Floor and front wall of a mower's rear electrics box, 600 a year. Rain may seep in. Datum: x right, y forward, z up; coordinates in mm.

Side plates, 4 thick, stand at x=±308, slotted 20.2 long at y=-403 and -458. Floor top: z=319. A cross member meets it underneath at y=-358. Two 6 kg batteries bear on the wall at y=-308.

Floor (x/y): strap M6 ±199/-340; battery stop's tabs, 20x3, ±120/-390.5; units M4 30,220/-470,-410; -278,-222/-440; 214,270/-378; standoffs M3 -181,-100,-19/-466,-414.

Wall (x/z): sockets Ø29 ±275/495, Ø13 ±238,±210/512; grommets Ø20 210/478,446 and Ø6 268/455; fuses M4 -285,-215/440,358; cover M6 0,±200/540.

The cover's back lies at y=-490 to -488, fixed by M6 at 0,±270/333; its top's underside is z=553.

The box needs a floor, a wall full of connectors and a rear edge to screw the cover to. One sheet gives all three without a seam: S235, 3 mm, laser-cut with every opening and folded twice. The floor is 183 mm deep, the wall ends at z = 549, 4 mm under the cover, and the rear lip stands 31 mm high.

It fills the 616 mm between the side plates. Two tabs on each side enter their slots and end 0.5 mm short of the outer face, so the tray places itself for welding.

The M6 points get 8.7 mm holes for self-clinching nuts, so the cover and the strap undo from one side. The M4 units have through holes and loose nuts. The board's standoffs screw into M3 threads tapped in the sheet.

Water must not stand under the batteries, so a notch 10 mm wide, reaching 12 mm either way from the bend, opens each of the four corners.

CAD program (OpenSCAD, mm):

```openscad
// Battery tray.

$fn = 96;
eps = 1;

SIDES = [-1, 1];  // left, right
COVER = 2;
PLATE = 3;
HEAVY = 4;
CLEAR_M4 = 4.5;  // clearance holes
CLINCH_HOLE = 8.7;
// welded plates locate each other by tabs in slots
TAB = 20;
TAB_PLAY = 0.2;
TAB_SHORT = 0.5;
BODY_X = 312;
TOP_Z = 555;
TAIL_Y = -490;
WALL = HEAVY;  // the side plates, which carry the track beams
INNER_X = BODY_X - WALL;
BOX_Y = -305;
FLOOR_Z = 319;
TRAY_LIP_Z = 347;
TRAY_TAB_Y = [-403, -458];
DRAIN = [10, 12];  // a notch through the bend at each corner of the tray: width, reach
TAIL_BOLT_X = [-270, 0, 270];
TAIL_BOLT_Z = 333;
LIP_BOLT_X = [-200, 0, 200];
LIP_BOLT_Z = 540;
BATTERY = [181, 77, 167];
BATTERY_Y = BOX_Y - PLATE - BATTERY[1] / 2;  // against the tray's front wall
PAD_SQUEEZED = 4;
STOP_Y = BATTERY_Y - (BATTERY[1] + PLATE) / 2 - PAD_SQUEEZED;
STOP_TAB_X = 120;
STRAP_Y = -340;
STRAP_BOLT_X = 199;
CONTROLLER_AT = [125, -440];
CONTROLLER_HOLES = [190, 60];
BOARD_AT = [-100, -440];
BOARD_HOLES = [for (x = [-81, 0, 81], s = SIDES) [x, s * 26]];
STANDOFFS = [for (p = BOARD_HOLES) BOARD_AT + p];
// main contactor and starter solenoid
SOLENOID_AT = [[-250, -440], [242, -378]];
SOLENOID_PITCH = 56;
// main fuse and fuse block
FUSE_AT = [[-250, 440], [-250, 358]];
FUSE_PITCH = 70;
GROMMETS = [[210, 478], [210, 446]];
GROMMET_HOLE = 20;
AERIAL_GROMMET = [268, 455];
AERIAL_HOLE = 6;
WALL_SOCKETS = [  // x, z, diameter
    [275, 495, 29],  // Motor
    [238, 512, 13],  // Lift
    [210, 512, 13],  // Lamp
];

CONTROLLER_SCREWS = [for (i = SIDES, j = SIDES)
    CONTROLLER_AT + [i * CONTROLLER_HOLES[0], j * CONTROLLER_HOLES[1]] / 2];
SOLENOID_SCREWS = [for (p = SOLENOID_AT, s = SIDES) p + [s * SOLENOID_PITCH / 2, 0]];
FUSE_SCREWS = [for (p = FUSE_AT, s = SIDES) p + [s * FUSE_PITCH / 2, 0]];

wall_y = BOX_Y - PLATE / 2;
lip_y = TAIL_Y + COVER;
under = FLOOR_Z - PLATE;
wall_top = TOP_Z - 6;

// A trough with rounded bottom corners, inset from the outside of the tray.
module trough(inset, r, top) {
    hull() {
        for (y = [lip_y + inset + r, BOX_Y - inset - r])
            translate([y, under + inset + r]) circle(r);
        translate([lip_y + inset, top - 1])
            square([BOX_Y - lip_y - 2 * inset, 1]);
    }
}

// The section of the folded sheet, with inside radius PLATE.
module section() {
    difference() {
        trough(0, 2 * PLATE, wall_top);
        trough(PLATE, PLATE, wall_top + eps);
        translate([lip_y - eps, TRAY_LIP_Z])
            square([PLATE + 2 * eps, wall_top - TRAY_LIP_Z + eps]);
    }
}

// Holes square to the floor, as far as reach to either side.
module drill_floor(points, d, reach = 2 * PLATE) {
    for (p = points)
        translate([p[0], p[1], FLOOR_Z])
            cylinder(h = 2 * reach, d = d, center = true);
}

// Holes square to an upright wall at y; the points are x, z.
module drill_wall(y, points, d, reach = PLATE) {
    for (p = points)
        translate([p[0], y, p[1]])
            rotate([90, 0, 0])
                cylinder(h = 2 * reach, d = d, center = true);
}

module tray() {
    difference() {
        union() {
            rotate([90, 0, 90])
                linear_extrude(2 * INNER_X, center = true) section();
            // each tab ends just short of the far face of the plate that it goes through
            for (s = SIDES, y = TRAY_TAB_Y)
                translate([s * INNER_X, y, FLOOR_Z - PLATE / 2])
                    cube([2 * (WALL - TAB_SHORT), TAB, PLATE], center = true);
        }
        for (s = SIDES)
            translate([s * STOP_TAB_X, STOP_Y, FLOOR_Z - PLATE / 2])
                cube([TAB + TAB_PLAY, PLATE + TAB_PLAY, PLATE + 2 * eps], center = true);
        for (s = SIDES, y = [lip_y, BOX_Y])
            translate([s * INNER_X, y, under])
                cube([2 * DRAIN[0], 2 * DRAIN[1], 2 * DRAIN[1]], center = true);
        drill_wall(wall_y, GROMMETS, GROMMET_HOLE);
        drill_wall(wall_y, [AERIAL_GROMMET], AERIAL_HOLE);
        for (w = WALL_SOCKETS)
            drill_wall(wall_y, [for (s = SIDES) [s * w[0], w[1]]], w[2] + 0.3);
        drill_wall(wall_y, [for (x = LIP_BOLT_X) [x, LIP_BOLT_Z]], CLINCH_HOLE);
        drill_wall(wall_y, FUSE_SCREWS, CLEAR_M4);
        drill_wall(lip_y, [for (x = TAIL_BOLT_X) [x, TAIL_BOLT_Z]], CLINCH_HOLE, 2 * PLATE);
        drill_floor([for (s = SIDES) [s * STRAP_BOLT_X, STRAP_Y]], CLINCH_HOLE);
        drill_floor(concat(CONTROLLER_SCREWS, SOLENOID_SCREWS), CLEAR_M4);
        drill_floor(STANDOFFS, 3);
    }
}

tray();
```
